In a hand-lever shear, one pin joins the lever arm to a pair of links and also takes the end of the return spring that keeps the lever up. From the near link's outer face inwards it passes through an 8 mm link, the 11.5 mm arm and another 8 mm link, all with 13 H7 bores, then a 2 mm washer and an M10 lock nut 11.9 mm high; outwards, the spring's straight leg of 5 mm wire crosses below the pin with its centre 17.3 mm from the same face, pushes up with as much as 155 N, and slides and swings as the lever moves. The arm loads the links with up to 19 kN, side play must be drawn out at assembly and again after wear, and 2,000 pins a year will work in dust and oil.

The pin works in double shear: 9.5 kN on each side of the arm, over a 12.95 mm journal, is 72 MPa. Bending matters more. With about 6.9 mm between the centres of load it is 66 N m, or some 310 MPa. I use 42CrMo4, hardened and ground, which also resists wear.

The three pieces measure 27.5 mm together, and the journal is 26.5 mm long. The nut therefore presses on the links, never on the journal's end, and can be drawn up until the play is gone. A 3 mm relief behind the thread lets it run on as the faces wear.

The head is a plain 16 mm cylinder, the size of the bar it is turned from, and 22 mm long to reach the spring. The leg runs in a groove 5.5 mm wide with a 10 mm core. Its flanks are 3 mm high, more than half the wire, so the leg cannot ride out. A 6 mm hexagon socket in the end holds the bolt while the nut is tightened.

The model, in FreeCAD:

```python
"""Spring bolt."""

import math

import FreeCAD as App
import Part
from FreeCAD import Vector

RUN = 0.05  # play of the journals in their H7 bores
SIDE = 0.02  # left at each running face once the bolts have taken up the side play
CHAMFER = 1
NECK_T = 10
FACING = 2
FACE_Y = NECK_T + FACING
BLADE_T = 11.5
BLADE_Y = FACE_Y - SIDE
LINK_T = 8
NEAR_LINK_Y = BLADE_Y - BLADE_T - SIDE
TAKE_UP = 1
LINK_BOLT = (10, 13, 2 * LINK_T + BLADE_T - TAKE_UP, 44)
THREAD_RELIEF, UNDERCUT = (2.3, 3), (0.5, 1)  # grooves behind the thread and under the head: off the diameter, width
LINK_BOLT_Y = NEAR_LINK_Y - LINK_T
COIL_PITCH = 5.2
COIL_TURN = 2340
COIL_Z = 3
LEG_Z = COIL_Z + COIL_PITCH * COIL_TURN / 360
CAP_D, CAP_H, GROOVE_D, GROOVE_W, SOCKET, SOCKET_DEPTH = 16, 22, 10, 5.5, 6, 4  # head of the spring bolt
GROOVE_Z = LINK_BOLT_Y - (FACE_Y - LEG_Z)


def turned(*profile):
    """A round piece from its half section: (diameter, z) points."""
    points = [Vector(d / 2, 0, z) for d, z in profile]
    section = Part.Face(Part.makePolygon(points + points[:1]))
    return section.revolve(Vector(0, 0, 0), Vector(0, 0, 1), 360)


def shank(thread, journal, length, whole):
    """Half section of a bolt from its tip up: thread, relief, the journal with its lead-in, undercut."""
    d, root, waist = journal - RUN, thread - THREAD_RELIEF[0], journal - UNDERCUT[0]
    end = -length - THREAD_RELIEF[1]
    return [(thread - 2 * CHAMFER, -whole), (thread, CHAMFER - whole), (thread, end), (root, end), (root, -length),
            (d - CHAMFER, -length), (d, CHAMFER / 2 - length), (d, -UNDERCUT[1]), (waist, -UNDERCUT[1]), (waist, 0)]


profile, low, high = shank(*LINK_BOLT), GROOVE_Z - GROOVE_W / 2, GROOVE_Z + GROOVE_W / 2
cap = [(CAP_D, 0), (CAP_D, low), (GROOVE_D, low), (GROOVE_D, high), (CAP_D, high), (CAP_D, CAP_H - CHAMFER), (CAP_D - 2 * CHAMFER, CAP_H), (0, CAP_H)]
body = turned((0, profile[0][1]), *profile, *cap)

# chip room under the socket
room = Part.makeCylinder(SOCKET / 2, SOCKET_DEPTH + 1, Vector(0, 0, CAP_H - SOCKET_DEPTH - 1))
bolt = body.cut(room)

corner = SOCKET / 2 / math.cos(math.pi / 6)
corners = [Vector(corner * math.cos(i * math.pi / 3), corner * math.sin(i * math.pi / 3), CAP_H) for i in range(6)]
socket = Part.Face(Part.makePolygon(corners + corners[:1])).extrude(Vector(0, 0, -SOCKET_DEPTH))
bolt = bolt.cut(socket).removeSplitter()

result = bolt
Part.show(result)
```
